A capacitive probe measures a moving table by facing this piece, which hangs from the table. Datum: centre of the seat under the table, y up, z along the travel.
- The seat is a rib 18 mm wide and 4 mm thick, with M2 threads at x = ±7 and a key 4.96 mm wide and 0.8 mm high in the middle. M2 × 6 cap screws, heads 3.8 mm across, come from below.
- The probe's axis is 5.8 mm below the seat. Its electrode is 5 mm across, with a guard to 8 mm, and its face lies 2.4 mm from the rib's mid-plane.
- The sensing gap is 0.4 mm.
- Fixed parts lie 12.6 mm below the seat and, opposite the probe, 2.6 mm from the mid-plane.
- The table moves ±0.2 mm at most. Added mass costs resonance.
- 100 a year, dry lab.

The probe needs a flat conducting face and the table needs little weight. In 6061 aluminium this piece is about 1.1 g; steel would be nearly three times that.

It is a milled T, 4 mm thick, which puts the sensed face 0.4 mm from the probe and leaves 0.6 mm behind. The tongue is 8 mm wide, as wide as the guard, so the field at the 5 mm electrode sees metal for 1.5 mm past its edge at the sides, and for 1.3 mm above, where the keyway cuts the face. It reaches 11 mm down, 5.2 mm past the probe's axis.

The flange is 2.5 mm thick and takes the two screws. The fillets between flange and tongue are 1.1 mm, which just lets the screw heads sit flat. The keyway is 2 mm deep for a 0.8 mm key, because its corners have the cutter's radius and the key must bear above them.

The part in FreeCAD (millimetres):

```python
"""Sensor target. Lies flat: y = 0 bears on the table's rib, and the sensed face is -z."""

import FreeCAD as App
import Part
from FreeCAD import Vector

SLOT = 2.2
SLOT_R = SLOT / 2
TARGET_T = 4
TARGET_W = 18
TARGET_FLANGE = 2.5
TONGUE_W = 8
TARGET_H = 11
KEY_W = 5
KEYWAY = 2
TARGET_SCREW_X = 7
M2_CLEAR = 2.2

flange = Part.makeBox(TARGET_W, TARGET_FLANGE, TARGET_T,
                      Vector(-TARGET_W / 2, -TARGET_FLANGE, -TARGET_T / 2))
tongue = Part.makeBox(TONGUE_W, TARGET_H, TARGET_T,
                      Vector(-TONGUE_W / 2, -TARGET_H, -TARGET_T / 2))
target = flange.fuse(tongue).removeSplitter()

inner_corners = [
    e for e in target.Edges
    if abs(abs(e.CenterOfMass.x) - TONGUE_W / 2) < 0.01
    and abs(e.CenterOfMass.y + TARGET_FLANGE) < 0.01
    and abs(e.CenterOfMass.z) < 0.01
]
target = target.makeFillet(SLOT_R, inner_corners)

key = Part.makeBox(KEY_W, 2 * KEYWAY, TARGET_T,
                   Vector(-KEY_W / 2, -KEYWAY, -TARGET_T / 2))
key = key.makeFillet(SLOT_R, [e for e in key.Edges if e.BoundBox.ZLength > TARGET_T / 2])
target = target.cut(key)

for x in (-TARGET_SCREW_X, TARGET_SCREW_X):
    hole = Part.makeCylinder(M2_CLEAR / 2, TARGET_FLANGE + 2,
                             Vector(x, -TARGET_FLANGE - 1, 0), Vector(0, 1, 0))
    target = target.cut(hole)

result = target
Part.show(result)
```
